Needed: the seat that holds one arm of a six-rotor drone between the two plates of its body. 12,000 a year.

Positions are measured from the body's centre along the arm, and from the arm's axis.
- The plates' inner faces lie 21.5 mm above and below the axis. M3 screws come through both, at 119 and 163 mm, 28.5 mm to each side.
- The arm is an eight-sided tube, 35 mm across flats, with corners cut by 9 mm at 45° and a 2 mm wall. It is laid in from above. Its underside has a 5 mm hole at 119 mm.
- Two caps press it down, at 119 and 163 mm. Each is 9 mm along the arm and 50.2 mm across it, has M3 screws 21.5 mm to each side, and its feet stay 4 mm above the axis.
- The rotor pulls up with 150 N at 814 mm.
- The arm must not turn, rock or slide. The body is exposed to spray and rinsing.

The rotor's pull makes 150 x (814 − 141) = 101 N m at the middle of the seat. Over the 43 mm between the plates this is 2.35 kN each way, shared by four screws a side. A painted A380 die casting gives the shape in one shot; only its threads are machined, 12 mm deep.

The material stands where the force is. Two end walls, 9 mm thick, lie under the caps, and two 3 mm side webs join them and carry the moment from plate to plate. The middle is open.

The channel touches the arm only on its lower bevels and stays 0.3 mm clear of the bottom flat. The bevels act as a wedge, so the arm centres itself whatever its tolerance. The ledges for the caps lie 3 mm above the axis, which leaves 1 mm under the caps' feet: the screws squeeze the arm, not the casting. A tapered 4.9 mm peg enters the arm's hole and stops it sliding.

CAD program (CadQuery, mm):

```python
"""Root saddle. Stands between the plates, and hands them the arm's moment through two webs. With two caps it grips the arm on the bevels; a peg holds it lengthwise.
The origin is on the arm's axis, 141 mm from the body's centre; x points outward along the arm, z up."""

import cadquery as cq

TAP_DEPTH, TAP_DRILL_DEPTH = 12, 14
PEG_D = 4.9
PLATE_GAP = 43
CLAMP_RADII, SADDLE_SCREW_Y, CAP_SCREW_Y = (119, 163), 28.5, 21.5
CLAMP_T = 9
SADDLE_POST = 6
SADDLE_WEB = 3
SADDLE_LEDGE = 3
INNER_AF = 35
INNER_BEVEL = 9
INNER_WALL = 2
CLAMP_SPAN = CLAMP_RADII[1] - CLAMP_RADII[0]


def both_sides(half):
    """An outline that is symmetric about its second axis."""
    return [*half, *((-y, z) for y, z in reversed(half) if y)]


def block(length, width, way, lean):
    """A rounded block from the ledge up (way 1) or down (way -1) to the plate, with a draft of lean degrees."""
    plane = cq.Plane(origin=(0, 0, SADDLE_LEDGE), xDir=(1, 0, 0), normal=(0, 0, way))
    sketch = cq.Sketch().rect(length, width).vertices().fillet(1.5)
    return cq.Workplane(plane).placeSketch(sketch).extrude(high - way * SADDLE_LEDGE, taper=lean)


def tapped_m3(body, screw_y, z, way):
    """Four blind M3 holes, from height z up (way 1) or down (way -1)."""
    for d, depth in ((3, TAP_DEPTH), (2.5, TAP_DRILL_DEPTH)):
        holes = (
            cq.Workplane("XY", origin=(0, 0, z))
            .rarray(CLAMP_SPAN, 2 * screw_y, 2, 2)
            .circle(d / 2)
            .extrude(way * depth)
        )
        body = body.cut(holes)
    return body


def saddle_channel():
    half, flat, post = INNER_AF / 2, INNER_AF / 2 - INNER_BEVEL, SADDLE_SCREW_Y - SADDLE_POST / 2
    return both_sides([
        (post + 0.2, PLATE_GAP / 2),
        (post, SADDLE_LEDGE),
        (half + 1, SADDLE_LEDGE),
        (half + 0.3, 0.3 - flat),
        (flat - 0.3, -half - 0.3),
    ])


drilled = True

high, post_out, end = PLATE_GAP / 2, SADDLE_SCREW_Y + SADDLE_POST / 2 + 0.5, (CLAMP_SPAN + CLAMP_T) / 2

saddle = block(2 * end, 2 * post_out, -1, 0.6).union(block(2 * end, 2 * post_out, 1, 0.6))
for way in (-1, 1):
    saddle = saddle.cut(block(2 * (end - CLAMP_T), 2 * (post_out - SADDLE_WEB), way, -1))

saddle = saddle.cut(cq.Workplane("YZ").polyline(saddle_channel()).close().extrude(end, both=True))

peg = (
    cq.Workplane("XY", origin=(-CLAMP_SPAN / 2, 0, -INNER_AF / 2 - 0.3))
    .circle(PEG_D / 2)
    .extrude(INNER_WALL + 0.5, taper=2)
)
saddle = saddle.union(peg)

if drilled:
    for way in (1, -1):
        saddle = tapped_m3(saddle, SADDLE_SCREW_Y, way * high, -way)
    saddle = tapped_m3(saddle, CAP_SCREW_Y, SADDLE_LEDGE, -1)

result = saddle
```
